The worktop of a clean bench is a thin stainless sheet that can't carry equipment by itself. Three equal beams across the cabinet hold it up.

- Span: 831 mm between the facing surfaces of two side walls of galvanised steel, 1.2 mm thick, to which the beam's ends are joined.
- Top: flat, 710.8 mm above the floor, where the worktop is bedded on it with adhesive.
- Room: nothing may hang below 650 mm, because people sit with their knees underneath.
- Spacing: the beams lie 100, 370 and 640 mm forward of the cabinet's back.
- Load: 30 kg of equipment. Assume 300 N at the middle of one beam. Sag there should stay below 1 mm, so that dishes stand level.
- Liquid from wiping may run down near it.
- 1,200 pieces a year.

Stiffness over an 831 mm span within 60 mm of height is what counts here, and a stock square tube gives it without any folding.

I use 40 x 40 x 1.5 mm tube in S235, sawn square at 831 mm so that it just fits between the walls and can be welded to both. The walls' zinc is ground off first where the seams run, because it would cause pores and harmful fumes.

- **Strength:** 300 N x 831 mm / 4 = 62 N m. Over about 2,750 mm³ that is 23 MPa, about a tenth of the yield strength.
- **Sag:** 300 x 831³ / (48 x 205,000 x 55,000) = 0.3 mm, taking the ends as free to turn. The welds can only reduce it.
- **Height:** the underside is at 671 mm, 21 mm above the limit for knees.
- **Top face:** the tube offers a flat band for the adhesive under the sheet.

Welding closes both ends, and the air trapped inside would expand and blow through the seam. A 4 mm vent, 30 mm from one end, prevents that. It is in the underside, where liquid can't run in. The tube is powder coated with the cabinet.

The part in FreeCAD (millimetres):

```python
"""Bearer. x runs along it from its left end and z points up; the origin is on its centre line, 690.8 mm above the floor."""

import FreeCAD as App
import Part
from FreeCAD import Vector

HALF = 495.5
POST = 80
INNER = HALF - POST
TUBE, TUBE_WALL, TUBE_R = 40, 1.5, 3


def holes(shape, d, places, reach=8):
    """Round holes through the wall at each place."""
    for place in places:
        shape = shape.cut(Part.makeCylinder(d / 2, 2 * reach, place - Vector(0, 0, reach)))
    return shape


def bar(size, radius, length):
    """A length of a rounded square section in the yz plane, from x = 0."""
    box = Part.makeBox(length, size, size, Vector(0, -size / 2, -size / 2))
    corners = [e for e in box.Edges if e.BoundBox.XLength > length / 2]
    return box.makeFillet(radius, corners)


length = 2 * INNER
drilled = [(30, 4)]
size = TUBE

piece = bar(size, TUBE_R, length).cut(bar(size - 2 * TUBE_WALL, TUBE_R - TUBE_WALL, length))
for x, d in drilled:
    piece = holes(piece, d, [Vector(x, 0, -size / 2)])

result = piece
Part.show(result)
```
